- Passes a servo motor's torque from the shaft to a brake disc that must slide freely along it.
- Datum: the shaft's shoulder, 16.5 mm across; plus is toward the rear.
- Shaft seat: 15.03 mm, 8.3 mm long from the shoulder. No key.
- Disc: square hole 20.05 mm with corners of 4 mm radius, from 2.9 to 8.1 mm. It is fitted from the rear and moves by tenths of a millimetre.
- Behind the disc, a steel armature with a 16 mm bore has its front face at 8.4 mm. It comes up to 0.12 mm closer with wear and must not touch.
- Torque: up to 3.1 N m, when the brake slips.
- Dry, about 100 °C, 4500 rpm.
- 20,000 a year.

A square with rounded corners and a round bore is a constant section, which a powder press makes in one stroke. Milling four flats on 20,000 turned blanks would cost far more, so the hub is sintered steel.

The square is 20 mm, which leaves 0.05 mm for sliding. Its corner radius of 4 mm matches the disc. The bore is sized to 15 mm after sintering; 0.03 mm of interference should hold about 15 N m, five times the slipping torque. The thinnest wall, at the flats, is 2.5 mm.

At 7.8 mm long, the hub stops 0.6 mm short of the new armature and still 0.48 mm short when the lining has worn. Its rear edge has a 0.5 mm lead-in at 45° for the disc, behind a 0.2 mm land that keeps the punch from ending in a sharp edge. A small chamfer at the front of the bore starts the press fit.

CAD program (build123d, mm):

```python
"""Brake hub."""

from build123d import *

HUB_BORE = 15
HUB_L = 7.8
HUB_SQUARE = 20
HUB_R = 4
HUB_LEAD_IN = 0.5


def level(z):
    return Plane.XY.offset(z)


def facing_front(x, y, z):
    return Location((x, y, z), (180, 0, 0))


with BuildPart() as hub:
    with BuildSketch():
        RectangleRounded(HUB_SQUARE, HUB_SQUARE, HUB_R)
    extrude(amount=HUB_L - HUB_LEAD_IN)
    with BuildSketch(level(HUB_L - HUB_LEAD_IN)):  # lead-in for the disc, behind a land for the punch
        RectangleRounded(HUB_SQUARE - 0.4, HUB_SQUARE - 0.4, HUB_R - 0.2)
    extrude(amount=HUB_LEAD_IN, taper=45)
    with Locations(facing_front(0, 0, 0)):
        CounterSinkHole(HUB_BORE / 2, HUB_BORE / 2 + 0.3, counter_sink_angle=90)

result = hub.part
```
